Rear trunk shell of a screw-together toy robot; it carries gearbox and plug-in motor unit. Datum: neck and shoulder axes cross; x across, y up, z rearward from the seam. Millimetres.
- Front shell: Ø5.6 bosses end at z −14, at (±20.2, 10) and (±21, −53)
- Shoulder pads: Ø38 at y 0; flange Ø42.4 with flats 40.4 apart, above and below, |x| 25.5 to 27.5
- Clutch caps: Ø30 at y 0, inside the pads, from |x| 25.5; a 3 mm square cross shaft runs through both
- Hip bosses: Ø19.4 at y −33, 2.6-wide lug below; flange Ø23.2 from |x| 31
- Neck drum: Ø27.4, flange below y 20.6
- Legs: 21 wide inside at y −51; mustn't turn
- Gearbox: feet at z 15, x ±18.4, y −6 and −42; ring Ø20 at (0, −24), dowel Ø2.6 at (18.4, −6)
- Tapping screws: four 2.6 × 10 into the front shell's bosses; two 2.6 × 25 through the gearbox, at (−18.4, −6) and (18.4, −42), to z 23
- Input journal: Ø12 at (0, −24)
- Motor unit: 46 wide; collar Ø38, z 35 to 42, at (0, −24); nose to z 28; side pockets from z 48.5 at y −30; pulls out at 25 N
- 850 mm drops; 60,000 yearly

The shell must seat many parts at once, so it is open at the seam: pads, hip bosses and neck lie in half-round seats and drop in. It is injection-moulded ABS, tough enough for drops, with 1.6 mm walls. Ribs at each shoulder cradle the pad's flange against loads on the arm, and a rib at y −51 enters each leg to keep it level.

A ring takes the gearbox's ring. The dowel gets a slot that points at the ring, so it sets only the angle and the two don't fight.

The motor's collar sits in a 38.4 mm well, which carries the weight. Two latches, each about 2 mm thick and free for 22 mm, only retain it. Their barbs reach 1.2 mm into the pockets, which strains the root by 1.5 × 2.2 × 1.2 / 22.4² = 0.8 %. The barb's holding face is sloped, so a pull releases it. A window beside each latch lets the mould's core form that face without a slide.

The model, in FreeCAD:

```python
"""Torso back."""

from math import atan2, degrees, pi, radians, tan
import FreeCAD as App
import Part
from FreeCAD import Vector

WALL = 2
TORSO_SKIN = 1.6
RIB = 1.2
DRAFT = 1  # outer faces, degrees
CORE_DRAFT = 0.6  # bores, bosses and ribs, degrees
SHUT_DRAFT = 3  # edges of windows, where steel shuts on steel
PLAY = 0.3  # on the diameter of a running fit
GEAR_PLAY = 0.2  # on the journal of a gear
PILOT_PLAY = 0.1  # on a spigot that locates
END_PLAY = 0.2
GATE_ROOM = 0.8
PILOT_D = 2.1
CLEAR_D = 3
HEAD_ROOM = 5.6
BOSS_D, TOWER_D = 5.6, 8.2
SHOULDER_Z = 107
HIP_DROP = 33
INPUT_DROP = 24
TORSO_R, TORSO_TOP, TORSO_EDGE = 36, 23, 3
BELLY_Z, BELLY_H = -53, 13
HIP_PAD_X = 36.8
HIP_BOSS_D = 19.4
HIP_FLANGE_X, HIP_FLANGE_D, HIP_LUG = 31, 23.2, 2.6
HIP_KEY_DROP, HIP_KEY_X = 18, 42
COLLAR_FROM = 21
COLLAR_TO = 30
BULKHEAD_X, BULKHEAD_SPAN, PAD_CRADLE = 23.7, (-20.5, 4.6), 31
TORSO_SCREWS = [(20.2, 10), (-20.2, 10), (21, -53), (-21, -53)]
TORSO_SCREW_Y = 14  # where the back's towers meet the front's bosses
DOCK_W, DOCK_TOP, DOCK_BOTTOM, DOCK_END = 46.5, 3.5, -49, 50
DOCK_FLOOR = 27.5
LATCH_X, LATCH_H, LATCH_DROP, LATCH_END = 24.8, 15, 30, 53.5
LATCH_CATCH, LATCH_BARB, LATCH_RAMP = 48.5, 1.2, 1.4  # the unit pulls out with about 25 N
PAD_D = 38
PAD_LUG, PAD_FLAT = 21.2, 20.2
SHAFT_D = 27.4
SHAFT_FROM = 27.5
LEG_W = 25
LUG_BOTTOM = 50
BAR = 3
INPUT_D = 12
FRAME_DEPTH = 22.6
FRAME_SCREWS, FRAME_FOOT = [(x, y) for x in (18.4, -18.4) for y in (-6, -42)], 15
FRAME_RING, FRAME_DOWEL = 20, 2.6  # a ring round the input pinion centres the frame in the torso, and a dowel in a slot clocks it
UNIT_Y = 42
UNIT_W = 46
UNIT_COLLAR_D = 38
ORIGIN, X, Y, Z = Vector(0, 0, 0), Vector(1, 0, 0), Vector(0, 1, 0), Vector(0, 0, 1)


def lean(height, angle=CORE_DRAFT):
    """How far a drafted face leans over that height."""
    return abs(height) * tan(radians(angle))


def section(*points, plane="XZ"):
    """A closed outline through points; on XZ they are radius and height."""
    corners = [Vector(*{"XY": (a, b, 0), "XZ": (a, 0, b), "YZ": (0, a, b)}[plane]) for a, b in points]
    return Part.Face(Part.makePolygon(corners + corners[:1]))


def both_ways(face, reach):
    """The face extruded by the vector reach to either side."""
    return face.translated(reach * -1).extrude(reach * 2)


def at(spots, shape):
    """Copies of the shape at those points of the XY plane."""
    return [shape.translated(Vector(x, y, 0)) for x, y in spots]


def joined(arcs):
    """A closed wire of arcs with straight lines between them."""
    edges = []
    for arc, following in zip(arcs, arcs[1:] + arcs[:1]):
        edges += [arc, Part.makeLine(arc.Vertexes[-1].Point, following.Vertexes[0].Point)]
    return Part.Wire(edges)


def rounded_box(width, height, radius, spot, z):
    x, y = width / 2 - radius, height / 2 - radius
    return joined([Part.makeCircle(radius, Vector(spot[0] + i * x, spot[1] + j * y, z), Z, turn, turn + 90)
                   for i, j, turn in ((1, 1, 0), (-1, 1, 90), (-1, -1, 180), (1, -1, 270))])


def drafted_box(width, height, radius, spot, wide, narrow, angle=CORE_DRAFT):
    """A rounded box of that size at height wide, tapering toward height narrow."""
    inset = lean(narrow - wide, angle)
    return Part.makeLoft([rounded_box(width, height, radius, spot, wide),
                          rounded_box(width - 2 * inset, height - 2 * inset, radius - inset, spot, narrow)], True, True)


def pin(diameter, tip, root, angle=CORE_DRAFT):
    """A boss or core pin on Z: that diameter at height tip, growing by its draft toward height root."""
    small, large = diameter / 2, diameter / 2 + lean(root - tip, angle)
    radii = (small, large) if tip < root else (large, small)
    return Part.makeCone(*radii, abs(root - tip), Vector(0, 0, min(tip, root)))


def rib(length, tip, root, thickness=RIB):
    """A rib along X, of that length and thickness at height tip."""
    wires = []
    for z, grow in ((tip, 0), (root, lean(root - tip))):
        x, y = length / 2 + grow, thickness / 2 + grow
        wires.append(Part.makePolygon([Vector(-x, -y, z), Vector(x, -y, z), Vector(x, y, z), Vector(-x, y, z), Vector(-x, -y, z)]))
    return Part.makeLoft(wires, True, True)


def upright_rib(x, low, high, tip, root, thickness=RIB):
    return rib(high - low, tip, root, thickness).rotated(ORIGIN, Z, 90).translated(Vector(x, (low + high) / 2, 0))


def barb_window(hook, free, width, base, top):
    """The way of the core's blade up to a barb: at its top it reaches from the hook, at x, to the barb's free side."""
    way, half, spread = 1 if free > hook else -1, width / 2, lean(top - base, SHUT_DRAFT)
    window = both_ways(section((hook, top), (free, top), (free + way * spread, base), (hook - way * lean(top - base), base)), Y * width)
    side = section((half, top), (-half, top), (-half - spread, base), (half + spread, base), plane="YZ")
    return window.common(both_ways(side, X * (2 * hook)))


def screw_well(mouth, joint):
    """The hollow of a screw tower from its mouth: room for the head, a floor, and a cup at height joint for the other shell's boss."""
    way = 1 if joint > mouth else -1
    well = pin(HEAD_ROOM, joint - way * WALL, mouth - way)
    return well.multiFuse([pin(CLEAR_D, joint, joint - way * WALL),
                           pin(BOSS_D + PLAY, joint, joint + way * 2, 5)])


def pilot(mouth, floor):
    """The hole in which a tapping screw forms its thread."""
    way, r = 1 if floor > mouth else -1, PILOT_D / 2
    return section((0, mouth), (r + 0.35, mouth), (r + 0.05, mouth + way * 0.4), (r + 0.05 - lean(floor - mouth), floor), (0, floor)).revolve(ORIGIN, Z, 360)


INPUT_AT = (0, -INPUT_DROP)
SHOULDER_CAP = SHAFT_FROM - WALL


def torso_body(depth=0):
    """Half the torso, that deep under its skin."""
    r, top, belly = TORSO_R - depth, TORSO_TOP - depth, BELLY_H - depth
    curve = Part.ArcOfEllipse(Part.Ellipse(Vector(0, BELLY_Z, 0), r, belly), 1.5 * pi, 2 * pi).toShape()
    lines = Part.makePolygon([Vector(r, BELLY_Z, 0), Vector(r, top + 1, 0), Vector(0, top + 1, 0), Vector(0, BELLY_Z - belly, 0)])
    body = Part.Face(Part.Wire([curve] + lines.Edges)).revolve(ORIGIN, Vector(0, -1, 0), 180)
    above = Part.makeBox(200, 50, 200, Vector(-100, 0, -100)).rotated(ORIGIN, X, DRAFT).translated(Vector(0, top, 0))
    body = body.cut(above).removeSplitter()
    rim = [e for e in body.Edges if e.CenterOfMass.y > top - 1 and not isinstance(e.Curve, Part.Line)]
    return body.makeFillet(TORSO_EDGE - depth, rim)


def torso_openings(reach=DOCK_END):
    """Half-round seats in the rim: shoulder pads, hip bosses with a notch for their lugs, and neck."""
    pad, hip, neck = (PAD_D + 2 * PLAY) / 2, (HIP_BOSS_D + PILOT_PLAY) / 2, (SHAFT_D + PLAY) / 2
    right = [
        Part.makeCylinder(pad, reach - SHOULDER_CAP, Vector(reach, 0, 0), Vector(-1, 0, 0)),
        Part.makeCylinder(hip, reach - HIP_FLANGE_X, Vector(reach, -HIP_DROP, 0), Vector(-1, 0, 0)),
        drafted_box(reach - HIP_FLANGE_X - 1, HIP_FLANGE_D / 2, 0.3, ((reach + HIP_FLANGE_X + 1) / 2, -HIP_DROP - HIP_FLANGE_D / 4),
                    0, (HIP_LUG + PILOT_PLAY) / 2, SHUT_DRAFT),
    ]
    left = [seat.mirror(ORIGIN, X) for seat in right]
    length = reach - COLLAR_FROM + 1
    return right + left + [Part.makeCone(neck, neck - lean(length), length, Vector(0, COLLAR_FROM - 1, 0), Y)]


def pad_lug(play=0):
    """The flange on a shoulder pad's inner end."""
    flat, r = PAD_FLAT + play, PAD_LUG + play
    sides = section((flat, 0), (flat - lean(r), -r), (lean(r) - flat, -r), (-flat, 0), (lean(r) - flat, r), (flat - lean(r), r), plane="YZ")
    return Part.makeCylinder(r, TORSO_R, Vector(TORSO_R, 0, 0), Vector(-1, 0, 0)).common(sides.extrude(X * TORSO_R))


def bulkheads():
    """At each shoulder a wall on which pad and clutch cap bear, and a cradle round the pad's flange against a load on the arm; its foot backs the hip boss."""
    walls = upright_rib(SHOULDER_CAP + 0.9, -PAD_CRADLE, TORSO_TOP, 0, TORSO_R, TORSO_SKIN)
    walls = walls.fuse(upright_rib(SHOULDER_CAP - 0.2, *BULKHEAD_SPAN, 0, TORSO_R))
    walls = walls.cut(pad_lug(END_PLAY))
    walls = walls.cut(drafted_box(2 * WALL, 2 * (PAD_FLAT + GATE_ROOM), 0.3, (SHOULDER_CAP + 1, 0), 0, WALL))  # room for the mark of the pad's gate
    walls = walls.fuse(upright_rib(BULKHEAD_X + 0.7, *BULKHEAD_SPAN, 0, TORSO_R, 1.4))
    walls = walls.cut(both_ways(section((SHOULDER_CAP - 0.9, 0), (SHOULDER_CAP, 0), (SHOULDER_CAP, 1.6)), Y * -BULKHEAD_SPAN[0]))  # lead-in
    walls = walls.fuse(rib(4.4, HIP_BOSS_D / 4, TORSO_R).translated(Vector(HIP_FLANGE_X - 2.35, 1 - PAD_CRADLE, 0)))
    walls = walls.fuse(walls.mirror(ORIGIN, X))
    walls = walls.common(torso_body(TORSO_SKIN / 2))
    return walls.cut(Part.makeCylinder(BAR - 0.3, 2 * TORSO_R, Vector(TORSO_R, 0, 0), Vector(-1, 0, 0)))


def torso_half():
    """What front and back have in common."""
    half, collar = LEG_W / 2 + 0.5, SHAFT_D / 2 + WALL
    low = LUG_BOTTOM - SHOULDER_Z
    lines = Part.makePolygon([Vector(0, half - HIP_DROP, 0), Vector(0, low, 0), Vector(0, low + 0.5, half), Vector(0, -HIP_DROP, half)])
    diagonal = half * 0.5 ** 0.5
    arc = Part.Arc(Vector(0, -HIP_DROP, half), Vector(0, diagonal - HIP_DROP, diagonal), Vector(0, half - HIP_DROP, 0)).toShape()
    pads = both_ways(Part.Face(Part.Wire(lines.Edges + [arc])), X * (HIP_PAD_X + 1))
    corner = Vector(0, low + 0.5, half)
    pads = pads.makeFillet(4, [e for e in pads.Edges if e.CenterOfMass.distanceToPoint(corner) < 0.01])
    pads = pads.common(drafted_box(2 * HIP_PAD_X, 200, 1, (0, 0), 0, half + 1))

    # keys that keep the feet level
    keys = rib(2 * HIP_KEY_X, LEG_W / 2 - WALL - PLAY, 0, WALL).translated(Vector(0, -HIP_DROP - HIP_KEY_DROP, 0))
    shell = torso_body().fuse(pads).fuse(keys)
    shell = shell.cut(torso_body(TORSO_SKIN))
    neck = section((0, COLLAR_FROM + 1), (collar, COLLAR_FROM + 1), (collar, COLLAR_TO - 0.6), (collar - 0.6, COLLAR_TO), (0, COLLAR_TO), plane="XY")
    shell = shell.fuse(neck.revolve(ORIGIN, Vector(0, -1, 0), 180))
    for opening in torso_openings():
        shell = shell.cut(opening)
    return shell.fuse(bulkheads()).removeSplitter()


LATCH_CREST = LATCH_CATCH + LATCH_RAMP + 0.2


def latch_windows():
    """The core reaches the undersides of the latches' barbs through these."""
    window = barb_window(LATCH_X + 0.15, UNIT_W / 2 - LATCH_BARB - 0.1, LATCH_H, TORSO_R / 2, LATCH_CREST)
    return [window.rotated(ORIGIN, Z, turn).translated(Vector(0, -LATCH_DROP, 0)) for turn in (0, 180)]


def dock_latch():
    tip = UNIT_W / 2 - LATCH_BARB
    root, end = LATCH_H / 2 + lean(LATCH_CREST - 20, SHUT_DRAFT), LATCH_H / 2 - lean(LATCH_END - LATCH_CREST, SHUT_DRAFT)
    latch = both_ways(section((LATCH_X + 0.3, 20), (LATCH_X + WALL + 0.8, 20), (LATCH_X + WALL - 0.3, LATCH_END), (tip + 2, LATCH_END), (tip, LATCH_CREST + 0.2),
                              (tip, LATCH_CATCH + LATCH_RAMP), (tip + LATCH_BARB, LATCH_CATCH), (LATCH_X, LATCH_CATCH)), Y * LATCH_H)
    side = section((-root, 20), (root, 20), (end, LATCH_END), (-end, LATCH_END), plane="YZ").extrude(X * TORSO_R)
    side = side.makeFillet(3, [e for e in side.Edges if e.CenterOfMass.z > LATCH_END - 0.01 and abs(e.CenterOfMass.y) > 1])
    return latch.common(side)


def dock_well():
    """Takes the motor unit's collar and nose, and carries the input pinion."""
    well = pin(UNIT_COLLAR_D + PLAY - 0.1, DOCK_FLOOR, UNIT_Y)
    return well.multiFuse([Part.makeCone(UNIT_COLLAR_D / 2 + 0.1, UNIT_COLLAR_D / 2 + 0.7, 0.6, Vector(0, 0, UNIT_Y - 0.6)),
                           pin(INPUT_D + GEAR_PLAY, DOCK_FLOOR - WALL, DOCK_FLOOR)])


def frame_seat():
    """The ring on the dock's floor that takes the gear frame's ring."""
    r, floor, mouth = (FRAME_RING + PILOT_PLAY) / 2, DOCK_FLOOR - WALL, FRAME_DEPTH + 0.4
    return section((r, floor), (r + 0.02, mouth + 0.5), (r + 0.5, mouth), (r + RIB + 0.2, mouth), (r + RIB + 0.3, floor)).revolve(ORIGIN, Z, 360)


def dowel_slot():
    """It lies along the line to the ring, so that the dowel only clocks the frame."""
    x, y = FRAME_SCREWS[0]
    r = (FRAME_DOWEL + PILOT_PLAY) / 2
    reach = (FRAME_DOWEL + 0.8) / 2 - r
    wires = [joined([Part.makeCircle(radius, Vector(reach, 0, z), Z, -90, 90), Part.makeCircle(radius, Vector(-reach, 0, z), Z, 90, 270)])
             for radius, z in ((r, FRAME_FOOT), (r - lean(9), FRAME_FOOT + 9))]
    slot = Part.makeLoft(wires, True, True)
    return slot.rotated(ORIGIN, Z, degrees(atan2(y + INPUT_DROP, x))).translated(Vector(x, y, 0))


def make_torso_back():
    height = DOCK_TOP - DOCK_BOTTOM
    dock = drafted_box(DOCK_W + 2 * TORSO_SKIN + 0.4, height + TORSO_SKIN, 4.3, (0, DOCK_BOTTOM + (height + TORSO_SKIN) / 2), 20, DOCK_END)
    dock = dock.cut(drafted_box(DOCK_W, 2 * height, 2.5, (0, DOCK_BOTTOM), DOCK_END, 20))
    dock = dock.cut(drafted_box(2 * DOCK_W, LATCH_H + 6, 1, (0, -LATCH_DROP), DOCK_END, 20))
    dock = dock.multiFuse(at([INPUT_AT], pin(UNIT_COLLAR_D + 2 * TORSO_SKIN, UNIT_Y, 20)))
    dock = dock.cut(torso_body(TORSO_SKIN / 2))

    bosses = at([INPUT_AT], pin(UNIT_COLLAR_D + 2 * TORSO_SKIN, DOCK_FLOOR - WALL, TORSO_R))
    bosses += at(FRAME_SCREWS, pin(BOSS_D, FRAME_FOOT, TORSO_R))
    bosses += at(TORSO_SCREWS, pin(TOWER_D, -TORSO_SCREW_Y - 1.5, TORSO_R))
    # the towers stand out past the rim
    room = torso_body(TORSO_SKIN / 3).fuse(Part.makeBox(80, 100, 20, Vector(-40, -70, -20)))
    bosses = bosses[0].multiFuse(bosses[1:]).common(room)

    back = torso_half().fuse(dock).fuse(bosses)
    for window in latch_windows():
        back = back.cut(window)
    for turn in (0, 180):
        latch = dock_latch().rotated(ORIGIN, Z, turn).translated(Vector(0, -LATCH_DROP, 0))
        back = back.fuse(latch.cut(torso_body(TORSO_SKIN / 4)))
    back = back.cut(at([INPUT_AT], dock_well())[0])
    back = back.fuse(at([INPUT_AT], frame_seat())[0])
    for well in at(TORSO_SCREWS, screw_well(TORSO_R - 2, -TORSO_SCREW_Y)):
        back = back.cut(well)
    for hole in at(FRAME_SCREWS[1:], pilot(FRAME_FOOT, FRAME_FOOT + 12)):  # the first two take the gearbox's screws; the third only cores its boss
        back = back.cut(hole)
    return back.cut(dowel_slot()).removeSplitter()


result = make_torso_back()
Part.show(result)
```
